Each of the two clear bowls on an air unit needs a carrier that holds it up against 2,460 N (3,700 N at proof), catches pieces if it bursts and leaves its contents visible; that makes 200,000 a year. The bowl has a 35° shoulder 55.8 mm across at this part's rim, tapers from 49.6 to 45 mm, ends in a 25 mm foot 107 mm down and brings two barbs 8 mm wide, 5.2 mm below the rim, in front and rear. Above, a metal collar has ledges of 57.6 mm bore facing up, 4 mm below the rim, under a groove 62 mm across and 4.5 mm high, with six gaps 11.5 mm wide, one of them 17.5 mm, so that a 30° twist locks; a latch 10.8 mm wide slides 4.2 mm in front on a 3.6 mm spring.

The force goes from the bowl's shoulder to the collar within 4 mm of height, so only the rim has to be strong. I choose nylon with 30% glass. Six lugs, 11 mm wide and 4 mm high, overlap the ledges by 2 mm: 19 MPa in bearing and 9 MPa in shear. Their corners will see more, perhaps 50 MPa, which is to be tested. A rib beside them stops the twist at both ends, in the wide gap.

Below the rim the shell is free of pressure load, so its wall, 2.4 mm at the top and 3.3 mm near the bottom, can be opened. Eight windows in four columns show the level, and the bars between them hold back large pieces.

Two eyes take the bowl's barbs. Squeezing the sides makes the rim oval and frees the bowl. In front, a pocket closed at the top guides the latch, with ribs beside its spring and two slits for its hooks.

The model, in FreeCAD:

```python
"""Guard. Its rim lies at z = 0; only COLLAR_BOTTOM, LEDGE_Z and RIM_Z are counted from the air unit's port axis, 27 mm above the rim."""

import math
import FreeCAD as App
import Part
from FreeCAD import Vector

COLLAR_BOTTOM = -34.5
SEAL_D = 56
LEDGE_Z = -31
GROOVE_D = 62
LUGS = 6
GAP_W = 11.6
STOP_GAP = 17.8
RIM_Z, GUARD_D, GUARD_L, GUARD_BORE, FOOT_D = -27, 56, 105, 51.2, 25
BAND_D, CONE, BARB_Z, BARB_W, CATCH = 57, 35, -5.2, 8, 0.6  # the guard's rim, its seat for the bowl and the bowl's barbs
WINDOWS, WINDOW_H, WINDOW_EDGE = (-32.2, -71.2), 30.8, 16.3
SLOT_W = 11.6
SLOT_L = 29
LATCH_BACK = 26.8
LATCH_STEP = -10
LATCH_TOP = -4.5
HOOK_TOP = -17
HOOK_FACE = 25

ORIGIN, X, Y, Z = Vector(0, 0, 0), Vector(1, 0, 0), Vector(0, 1, 0), Vector(0, 0, 1)


def slope(degrees):
    return math.tan(math.radians(degrees))


def level(z):
    """The horizontal plane at this height."""
    return App.Placement(Vector(0, 0, z), App.Rotation())


def upright(out, turn=0):
    """An upright plane in front, facing outward, turned about the z axis."""
    front = App.Placement(Vector(0, -out, 0), App.Rotation(X, 90))
    return App.Placement(ORIGIN, App.Rotation(Z, turn)) * front


def outline(points, on):
    """A closed wire through points of (x, y) or (x, y, corner radius)."""
    nodes = [Vector(p[0], p[1], 0) for p in points]
    spans = []
    for i, p in enumerate(points):
        node = nodes[i]
        if len(p) == 3 and p[2] > 0:
            back = (nodes[i - 1] - node).normalize()
            ahead = (nodes[(i + 1) % len(nodes)] - node).normalize()
            half = back.getAngle(ahead) / 2
            reach = p[2] / math.tan(half)
            middle = node + (back + ahead).normalize() * (p[2] / math.sin(half) - p[2])
            spans.append((node + back * reach, middle, node + ahead * reach))
        else:
            spans.append((node,))
    edges = []
    for i, span in enumerate(spans):
        edges.append(Part.LineSegment(spans[i - 1][-1], span[0]).toShape())
        if len(span) == 3:
            edges.append(Part.Arc(*span).toShape())
    wire = Part.Wire(edges)
    wire.Placement = on
    return wire


def rectangle(x, top, wide, high, on, corner=0):
    """A rectangle that hangs from the middle of its top side."""
    left, right, low = x - wide / 2, x + wide / 2, top - high
    return outline([(left, low, corner), (right, low, corner), (right, top, corner), (left, top, corner)], on)


def block(x, top, wide, high, depth, draft, on, corner=0):
    """A rectangle extruded along the plane's normal, which narrows by its draft."""
    inset = abs(depth) * slope(draft)
    near = rectangle(x, top, wide, high, on, corner)
    far = rectangle(x, top - inset, wide - 2 * inset, high - 2 * inset, on * level(depth), corner - inset if corner else 0)
    return Part.makeLoft([near, far], True, True)


def spin(*points):
    """Revolves an outline of (radius, height) or (radius, height, corner radius) about the z axis."""
    return Part.Face(outline(points, upright(0))).revolve(ORIGIN, Z, 360)


def on_cone(r):
    """The point at this radius on the cone by which the guard carries the bowl."""
    return r, (r - SEAL_D / 2 + 0.1) * slope(CONE)


def guard_inside():
    """The room in the guard, with the flats on which the latch's hooks run."""
    room = spin((0, 0), (SEAL_D / 2 - 0.1, 0), (*on_cone(GUARD_BORE / 2), 1), (GUARD_BORE / 2 - 0.9, 2.5 - GUARD_L, 4.5), (FOOT_D / 2 + 0.3, 2.5 - GUARD_L), (FOOT_D / 2 + 0.3, -GUARD_L), (0, -GUARD_L))
    flats = block(0, 0, 17, HOOK_FACE + 0.4, -SLOT_L, 0.55, level(0), 2)
    return room.fuse(flats).removeSplitter()


r, lugs, stop, floor = GUARD_D / 2, LEDGE_Z - RIM_Z, 0.2 - STOP_GAP / 2, upright(LATCH_BACK - 0.1)
guard = spin((0, 0), (BAND_D / 2 - 0.05, 0), (BAND_D / 2, lugs), (r, COLLAR_BOTTOM - RIM_Z), (r, -GUARD_L, 7), (0, -GUARD_L))

# bayonet lugs
lug = block(r + 1, (GAP_W - 0.6) / 2, 5, GAP_W - 0.6, -lugs, 1, level(lugs))
lug_r = GROOVE_D / 2 - 0.2
lug = lug.common(Part.makeCone(lug_r, lug_r + lugs * slope(1), -lugs, Vector(0, 0, lugs)))
added = [lug.rotated(ORIGIN, Z, i * 360 / LUGS) for i in range(LUGS)]

# stops the twist at the locked and at the free place
stop_outline = outline([(stop, 26), (stop + 3.6, 26), (stop + 1.4, 29.8), (stop + 0.05, 29.4)], level(lugs))
added.append(Part.Face(stop_outline).extrude(Vector(0, 0, -3)))

# bezel round the latch
bezel = []
for out, top, wide, long, end in ((26.2, 7.3, 9.6, 12.3, 0.2), (30.4, 6.3, 6.3, 5.4, 0)):
    centre, side, low = Vector(0, -out, -27.6), Vector(wide, 0, 0), Vector(0, 0, -long)
    if long > wide:
        arc = Part.ArcOfEllipse(Part.Ellipse(centre + low, centre + side, centre), -math.pi / 2, math.pi / 2)
    else:
        arc = Part.ArcOfEllipse(Part.Ellipse(centre - side, centre + low, centre), 0, math.pi)
    sides = Part.makePolygon([
        centre + side,
        Vector(top, -out, LATCH_STEP + end),
        Vector(-top, -out, LATCH_STEP + end),
        centre - side,
    ])
    bezel.append(Part.Wire(sides.Edges + [arc.toShape()]))
added.append(Part.makeLoft(bezel, True))
guard = guard.multiFuse(added).removeSplitter()

# sunk frame
window = block(-1.5, WINDOWS[0] + WINDOW_H / 2 + 1.6, 12.5, WINDOWS[0] - WINDOWS[1] + WINDOW_H + 3.2, 10, 0, upright(20, 45), 1.2)
window = window.cut(Part.makeCylinder(GUARD_D / 2 - 0.8, GUARD_L, Vector(0, 0, -GUARD_L)))
openings = []
for z in WINDOWS:
    openings.append(Part.makeLoft([
        rectangle(-1.5, z + WINDOW_H / 2 + flare, 10.2 + flare, WINDOW_H + 2 * flare, upright(out, 45))
        for out, flare in ((24, -0.6), (29, 1.2))
    ], True, True))
window = window.multiFuse(openings)
keep = Part.makeBox(40, 80, 110, Vector(0, -40, -110))
keep.Placement = App.Placement(Vector(WINDOW_EDGE, -22, 0), App.Rotation(Z, -1.5))
window = window.common(keep).removeSplitter()
windows = [window, window.mirror(ORIGIN, X)]
windows += [w.mirror(ORIGIN, Y) for w in windows]
guard = guard.cut(windows)
guard = guard.cut(guard_inside())

# the latch's pocket, closed at the top
guard = guard.cut(block(0, LATCH_TOP, SLOT_W - 0.2, SLOT_L + LATCH_TOP, 5, -1, floor))

# ribs beside the spring
guard = guard.multiFuse([block(x, 12 - SLOT_L, 1.3, 12.5, 2.2, 1, floor) for x in (-2.65, 2.65)])

# slits for the latch's hooks
guard = guard.cut([block(x, HOOK_TOP + 0.4, 2.2, SLOT_L + HOOK_TOP + 0.3, -3, 1, floor) for x in (-4.5, 4.5)])

# eyes for the bowl's barbs, with the lift off the cone that lets the rim spring oval
guard = guard.cut([block(0, BARB_Z + CATCH, BARB_W + 0.5, 2.9, 5, -0.6, upright(24, turn), 0.5) for turn in (0, 180)])

result = guard.removeSplitter()
Part.show(result)
```
